This part holds the motor of a bone saw and also ties the saw's nose to the barrel. It goes in from the rear. Positions run rearwards from the barrel's front face.

- Barrel: a web with a 30.5 mm bore, whose rear face is at 15; behind it a 34.5 mm bore.
- Nose: seats on the barrel's front face over 37 to 42 mm diameter. Inside it has an M26 x 1 thread from 7.5 to 12.5, then a 27 mm register to 14.5.
- Motor: 30 mm across, 68 long, front face at 17; 10 mm front boss, two M2.5 holes 17 mm apart.
- Driven shaft: 8 mm across, ends at 10.5.

A jammed blade twists the nose in the barrel with 4.1 N m, and nothing keys it. The motor must come out again on the service bench. Make 2,000 a year.

One piece does both jobs: a cup round the motor, with a threaded front that acts as the nose's nut. Its shoulder bears on the web at 15 mm. The nose ends 0.5 mm short of that shoulder, so tightening clamps the barrel and not the nose's end.

Friction alone holds the nose. On the front face that takes 4.1 N m / (0.15 x 19.75 mm) = 1,380 N of clamping, which a fine M26 thread gives easily.

I turn it from 6061-T6. A 26.97 mm register centres it in the nose, and the 34.2 mm outside slides in the barrel. The 30.1 mm bore supports the motor along its whole length, inside a wall of about 2 mm.

The cup runs 3 mm past the motor's rear. Two notches there, 7 mm wide, take a tube spanner. The motor's screws sit in 5 mm counterbores from the front, on 4 mm of metal, and a 10 mm hole centres the motor's boss.

The part in CadQuery (millimetres):

```python
"""Motor flange. A cup that carries the motor along its length, and is the nut of the nose; it goes in from the rear."""

import cadquery as cq

MOTOR_BORE = 34.5
WEB_U = 15
FLANGE_M = 26
FLANGE_U = 6
REGISTER_D = 27
REGISTER_U = 12.5
FLANGE_D, FLANGE_END, NOTCH, MOTOR_U = MOTOR_BORE - 0.3, 88, (7, 3), 17
MOTOR_D = 30
MOTOR_BOSS = (10, 2)
MOTOR_SCREWS = 17
MOTOR_HOLES = (5, 2.9)
MOTOR_SEAT_U = 13
FLANGE_GROOVES = [(FLANGE_M - 1.5, REGISTER_U - 1.3, 1.5)]


def cylinder(d, start, end):
    """A cylinder on the z axis between two heights."""
    return cq.Workplane("XY", origin=(0, 0, start)).circle(d / 2).extrude(end - start)


spigot = cylinder(FLANGE_M, FLANGE_U + 0.6, REGISTER_U + 0.2).faces("<Z").edges().chamfer(0.7)
register = cylinder(REGISTER_D - 0.03, REGISTER_U + 0.2, WEB_U).faces("<Z").edges().chamfer(0.2)
cup = cylinder(FLANGE_D, WEB_U, FLANGE_END).faces(">Z").edges().chamfer(0.3)

flange = (
    cup.union(register)
    .union(spigot)
    .cut(cylinder(MOTOR_D + 0.1, MOTOR_U, FLANGE_END))
    .cut(cylinder(MOTOR_BOSS[0], 0, FLANGE_END))
)

for d, z, w in FLANGE_GROOVES:
    flange = flange.cut(cq.Workplane("XY", origin=(0, 0, z)).circle(FLANGE_D / 2).circle(d / 2).extrude(w))

screws = cq.Workplane("XY").pushPoints([(side * MOTOR_SCREWS / 2, 0) for side in (-1, 1)])
for d, depth in zip(MOTOR_HOLES, (MOTOR_SEAT_U, MOTOR_U)):
    flange = flange.cut(screws.circle(d / 2).extrude(depth, combine=False))

# notches for a tube spanner
notches = cq.Workplane("XY", origin=(0, 0, FLANGE_END)).rect(NOTCH[0], 2 * FLANGE_D).extrude(-NOTCH[1])

result = flange.cut(notches)
```
